The tray of our mixer turns on a leaning pin, which is the part wanted here. Measure along its axis from the point where it crosses the drive shaft's axis, upward positive.

Below, an aluminium hub offers a 10 mm hole, 13.5 mm deep, opening in a square face at -8. The pin must be held there by its fit alone. Above, two 6000 bearings (bore 10, width 8 mm, inner ring 15.1 mm outside) with a 10 mm spacer fill 8.5 to 34.5. The pin supports them from below, and a DIN 471 clip, 10 x 1, keeps them on. A plate closes the space at 37.5. The bearings' housing narrows to a 15 mm opening below them.

Someone leaning on the tray bends the pin with 17 N m at the hub's face. It turns at up to 60 rpm, enclosed and dry. 2,000 a year.

The hole and the bearings both ask for 10 mm, so the load decides only the steel. 17 N m on 10 mm gives 17,000 / 98 = 173 MPa. I take quenched and tempered 42CrMo4, whose hard surface also stands being pressed into the hub. It is turned from bar and blackened.

The lower 12 mm are 10.03 mm across, a 0.03 mm press in the hub, and stop 1.5 mm short of the hole's floor. A 13 mm collar, 16.5 mm long, seats on the hub's face and carries the lower bearing. It clears the housing's 15 mm opening by 1 mm all round and touches only the bearing's inner ring.

The bearing seat is 10.005 mm, for a light press. The clip's groove, 9.6 x 1.1 mm, starts right at the upper bearing. The pin ends at 36.8, which leaves a 1.2 mm shoulder behind the clip's groove and 0.7 mm below the plate. Both ends have 0.4 mm chamfers.

CAD program (build123d, mm):

```python
"""Crank pin."""

from build123d import *

BORE = 10
BEARING_W = 8
JOURNAL_D = BORE + 0.005
SPACER_L, COLLAR_D = 10, 13
STACK = 2 * BEARING_W + SPACER_L
GROOVE_D, GROOVE_W = 9.6, 1.1  # DIN 471
HUB_FACE, PIN_GRIP, PIN_END, CARRIER_TOP = -8, 12, 36.8, 34.5
PIN_PRESS = 0.03
UP = (Align.CENTER, Align.CENTER, Align.MIN)

with BuildPart() as pin:
    for d, low, high in ((BORE + PIN_PRESS, HUB_FACE - PIN_GRIP, HUB_FACE), (COLLAR_D, HUB_FACE, CARRIER_TOP - STACK), (JOURNAL_D, CARRIER_TOP - STACK, CARRIER_TOP),
                         (GROOVE_D, CARRIER_TOP, CARRIER_TOP + GROOVE_W), (JOURNAL_D, CARRIER_TOP + GROOVE_W, PIN_END)):
        with Locations((0, 0, low)):
            Cylinder(d / 2, high - low, align=UP)
    chamfer(pin.edges().group_by(Axis.Z)[0] + pin.edges().group_by(Axis.Z)[-1], 0.4)

result = pin.part
```
